- Lower shell of a toy's battery pack that children take out and charge. It keeps fingers off a soft lithium pouch.
- Datum: the seam with the lid, at the pack's rear end; mm.
- Lid: outline 36.8 × 17.8, corner radius 2, closed for good. A locating rim on it, 1 wide, reaches 0.5 below the seam, 1.1 inside the outline.
- Cell: 30 × 15 × 6.5; it may swell by a tenth in thickness. A protection board 3 thick and 13 wide stands at its front end.
- Socket: leaves through the front end, centred 1.3 below the seam; section 5 × 2.6, both lower corners cut by 0.9. Two ribs on it, 1.15 apart, straddle the wall.
- The floor lies 12.2 below the seam; stay 2 clear of it.
- Tools open in one line. 100,000 a year.

The socket settles the wall: 1.05 mm slips between its two ribs with 0.1 mm to spare, so plugging forces go into the case and not into the solder. I use that thickness all round.

Inside, the depth is 7.7 mm: the cell's 6.5, 0.7 mm to swell and 0.5 mm for the lid's rim. With the floor of the case that makes 8.75 mm, 3.45 mm clear of the ground. The inner length of 34.7 mm takes cell and protection board, 33 mm together.

The rim needs that depth of its own, because it reaches about 0.7 mm over the cell's edges. A case 7.2 mm deep would leave 6.7 mm there, while the swollen cell takes 7.15 mm: at its rear end a hard edge would press 0.45 mm into the pouch. Now 7.2 mm is left under the rim. I ask the cell's designer to set the protection board 0.5 mm higher on the cell, so that the socket keeps its place at the seam.

ABS suits a lid that is closed for good, since solvent cement welds it. The shell is injection moulded and parts at its rim, with 0.6° of draft. The socket's notch is open at that rim, so it needs no side action. It has the socket's own cut corners and accepts it one way up only. In a notch of the socket's exact size, 5 × 2.6 mm, a socket slightly over size would jam or hold the lid off its seam, so the notch is 5.1 mm wide and 2.7 mm deep. The bottom edges are well rounded for the hand.

The model, in OpenSCAD:

```openscad
/*
Battery case.

X points to the pack's front end and Z up. The origin lies on the ground under the toy; the brief's datum, the seam at the rear end, is at x = -25.8, z = 12.2.
*/

$fn = 96;
eps = 0.01;

POD_DRAFT = 0.6;
TRAY_UNDER = 13.4;
POLE_KEY = 0.9;  // both lower corners of the socket and of the case's notch are cut off by this
PACK_WALL = 1.05;
LID_T = 0.95;
LID_RIM = 0.5;  // how far the lid's locating rim reaches down over the cell's edges
PACK_X = [-25.8, 11];
PACK_W = 17.8;
PACK_R = 2;
PACK_PLAY = 0.25;  // over the pack and on each side of it
PACK_TOP = TRAY_UNDER - PACK_PLAY;
PACK_SEAM = PACK_TOP - LID_T;
CELL = [30, 15, 6.5];  // 651530
CELL_ROOM = 0.7;  // to swell
PACK_UNDER = PACK_SEAM - LID_RIM - CELL[2] - CELL_ROOM - PACK_WALL;
PACK_SOCKET = [7.9, 5, 2.6];  // it stands on the cell's protection board, with its tails soldered through it
POLE_Z = PACK_SEAM - PACK_SOCKET[2] / 2;
NOTCH_PLAY = 0.1;  // on the socket's width, and under it

// The keyed section of the battery connector, seen along its poles; over raises its top.
module pole_profile(play = 0, over = 0) {
    w = (PACK_SOCKET[1] + play) / 2;
    h = (PACK_SOCKET[2] + play) / 2;
    polygon([
        [-w + POLE_KEY, -h], [w - POLE_KEY, -h],
        [w, -h + POLE_KEY], [w, h + over],
        [-w, h + over], [-w, -h + POLE_KEY]
    ]);
}

// Half section of a corner: drafted from radius r at the seam, rounded at the bottom.
module corner_profile(r, bottom, rounding, over = 0) {
    r_bottom = r - (PACK_SEAM - bottom) * tan(POD_DRAFT);
    r_arc = r_bottom - rounding * (1 - sin(POD_DRAFT)) / cos(POD_DRAFT);
    steps = $fn / 4;
    polygon(concat(
        [[0, bottom]],
        [for (i = [0 : steps])
            let (a = -90 + (90 - POD_DRAFT) * i / steps)
            [r_arc + rounding * cos(a), bottom + rounding * (1 + sin(a))]],
        [[r + over * tan(POD_DRAFT), PACK_SEAM + over], [0, PACK_SEAM + over]]
    ));
}

module pack_body(bottom, rounding, inset = 0, over = 0) {
    hull()
        for (x = [PACK_X[0] + PACK_R, PACK_X[1] - PACK_R], y = [-1, 1] * (PACK_W / 2 - PACK_R))
            translate([x, y, 0])
                rotate_extrude()
                    corner_profile(PACK_R - inset, bottom, rounding, over);
}

// Through the case's front wall: it takes the socket one way up only.
module socket_notch() {
    translate([PACK_X[1] - 2 * PACK_WALL, 0, POLE_Z - NOTCH_PLAY / 2])
        rotate([90, 0, 90])
            linear_extrude(2 * PACK_WALL + eps)
                pole_profile(NOTCH_PLAY, eps);
}

floor = PACK_UNDER + PACK_WALL;

module room() {
    pack_body(floor, PACK_WALL / 2, inset = PACK_WALL, over = eps);
}

module case() {
    difference() {
        pack_body(PACK_UNDER, 1.5 * PACK_WALL);
        room();
        socket_notch();
    }
}

case();
```
